- Protects the tip of a quadcopter's arm. It takes hits on walls, and the craft of about 330 g lands on it.
- Datum: motor axis and floor; u outward along the arm, w to the left when looking outward.
- The arm is 3.5 mm thick with its underside at 4.4 mm. Its tip has corners at (7.6, −6.9), (9.9, −2.9), (17.9, 4.2), (15.8, 6.2) and (6.8, 7.1) mm.
- The motor's foot, 16 mm in diameter, stands on the arm. Its turning ring, 20.6 mm in diameter, starts 11.4 mm above the floor.
- Two motor screws have heads under the arm at (4.24, ±4.24), 3.8 mm across and 2 mm high. They must clamp the arm itself, not anything soft.
- No extra screws. Rubbery plastics can't be printed here.
- 4,000 a year.

A crash pulls at this part from every side, so I make it a closed shoe that slides over the tip, with 0.1 mm of play at the corners of the arm. It is moulded in TPU with 1 degree of draft.

The wall is about 2 mm thick round the tip, where hits land, and about 1.5 mm at the mouth. Beside the arm it is thinnest on one flank, at about 1.1 mm. Above the arm, the clearance for the motor's foot leaves only a low lip at the mouth, about 0.6 mm thick and 0.5 mm high.

Under the arm lies a 2 mm sole, joined to the wall all round. It has two 3.9 mm holes for the motor screws' heads. The heads bear on the arm and stand in the sole like pegs, so they keep the shoe on without squeezing soft plastic. Below the sole the shoe is hollow, and its rim stands on the floor.

The top is 9.7 mm high, 1.7 mm under the turning ring, and slopes down 12 degrees toward the mouth. A round clearance of 8.7 mm radius leaves the motor's foot free.

The model, in CadQuery:

```python
"""Left-hand guard. A closed shoe, whose sole joins the wall all round. The two outer motor screws bear on the arm itself; their heads stand in the sole as pegs."""

from math import radians, tan
import cadquery as cq

CAP_HEAD_D = 3.8
SOLE_T = 2
PLATE_T = 2.4
ARM_T = 3.5
BOTTOM_Z = SOLE_T
ARM_Z = BOTTOM_Z + PLATE_T
MIDDLE_Z = ARM_Z + ARM_T
SHANK_W = 7.2
SHANK_U = -11
ARM_PAD = [(SHANK_U, -SHANK_W / 2, 6), (-4.3, -8.3, 1.2), (-0.5, -6.2, 2), (7.6, -6.9, 1.5), (9.9, -2.9, 3), (17.9, 4.2, 1.2),
           (15.8, 6.2, 1.2), (10.4, 5.9, 3), (6.8, 7.1, 2), (-0.5, 6.2, 2), (-4.3, 8.3, 1.2), (SHANK_U, SHANK_W / 2, 6)]
MOTOR_CIRCLES = (9, 12)
DRAFT = 1
SOFT_PLAY = 0.1
GUARD_EDGE = [(-2, -8.2, 2.2), (8.9, -9.2, 3), (11.7, -4.3, 4), (21.2, 4, 3), (16.8, 8.4, 3), (10.9, 7.9, 3), (7.3, 9.4, 3), (-2, 8, 2.2)]
GUARD_MOUTH_U, GUARD_H, GUARD_ROUNDS, GUARD_MOTOR_R = 3.6, 9.7, (1, 1.7), 8.7  # rounds: foot, top
GUARD_WINGS = (9.5, 12)  # the top slopes toward the mouth from this u, by this angle
GUARD_POCKET = [(-6, -7.2, 1), *ARM_PAD[3:7], ARM_PAD[8], (-6, 7.4, 1)]
GUARD_HOLLOW = [(-6, -6.4, 1), (6.8, -6.4, 2), (9, -2, 3), (15.5, 4.2, 1.2), (6.8, 6.4, 2), (-6, 6.4, 1)]
GUARD_TONGUE, GUARD_SOLE_T = [(0.6, 6.2, 1.5), (3.9, 8.2, 0.5), (6, 8.2, 0.5)], 2  # the half on +y
REACH = 30  # beyond the guard on every side


def outline(corners):
    """A flat shape through corners (x, y, radius)."""
    wire = cq.Wire.makePolygon([cq.Vector(x, y, 0) for x, y, _ in corners], close=True)
    for x, y, radius in corners:
        point = cq.Vector(x, y, 0)
        corner = min(wire.Vertices(), key=lambda v: (v.Center() - point).Length)
        wire = wire.fillet2D(radius, [corner])
    return cq.Workplane(obj=wire).toPending()


def drafted(plan, height, angle):
    """A plan raised from z = 0, with sides that lean in by the angle."""
    foot = plan.val()
    top = foot.offset2D(-height * tan(radians(angle)))[0].moved(cq.Location(cq.Vector(0, 0, height)))
    return cq.Workplane(obj=cq.Solid.makeLoft([foot, top], True))


def guard_pocket():
    """The room for the arm's tip, open toward the middle of the craft."""
    return outline(GUARD_POCKET).offset2D(SOFT_PLAY).extrude(ARM_T).translate((0, 0, ARM_Z))


def guard_tongue():
    return outline(GUARD_TONGUE + [(u, -w, r) for u, w, r in reversed(GUARD_TONGUE)])


wing_u, wing_angle = GUARD_WINGS
wing_rise = REACH * tan(radians(wing_angle))
mouth_lean = REACH * tan(radians(DRAFT))

above_wings = (
    cq.Workplane("XZ")
    .polyline([(wing_u - REACH, GUARD_H - wing_rise), (wing_u + REACH, GUARD_H + wing_rise), (wing_u - REACH, GUARD_H + wing_rise)])
    .close()
    .extrude(REACH, both=True)
)
before_mouth = (
    cq.Workplane("XZ")
    .polyline([(GUARD_MOUTH_U + mouth_lean, -REACH), (GUARD_MOUTH_U - mouth_lean, REACH), (-REACH, REACH), (-REACH, -REACH)])
    .close()
    .extrude(REACH, both=True)
)
motor = cq.Workplane("XY", origin=(0, 0, MIDDLE_Z)).circle(GUARD_MOTOR_R).extrude(GUARD_H)
sole_z = ARM_Z - GUARD_SOLE_T
screw_heads = (
    cq.Workplane("XY", origin=(0, 0, sole_z))
    .polarArray(MOTOR_CIRCLES[1] / 2, 45, 360, 4)
    .circle((CAP_HEAD_D + SOFT_PLAY) / 2)
    .extrude(GUARD_SOLE_T)
)

guard = (
    drafted(outline(GUARD_EDGE), GUARD_H, DRAFT)
    .faces("<Z").edges().fillet(GUARD_ROUNDS[0])
    .faces(">Z").edges().fillet(GUARD_ROUNDS[1])
    .cut(above_wings)
    .cut(before_mouth)
    .cut(guard_pocket())
    .cut(motor)
    .cut(drafted(outline(GUARD_HOLLOW), sole_z, DRAFT))
    .union(guard_tongue().extrude(GUARD_SOLE_T).translate((0, 0, sole_z)))
    .cut(screw_heads)
)

result = guard
```
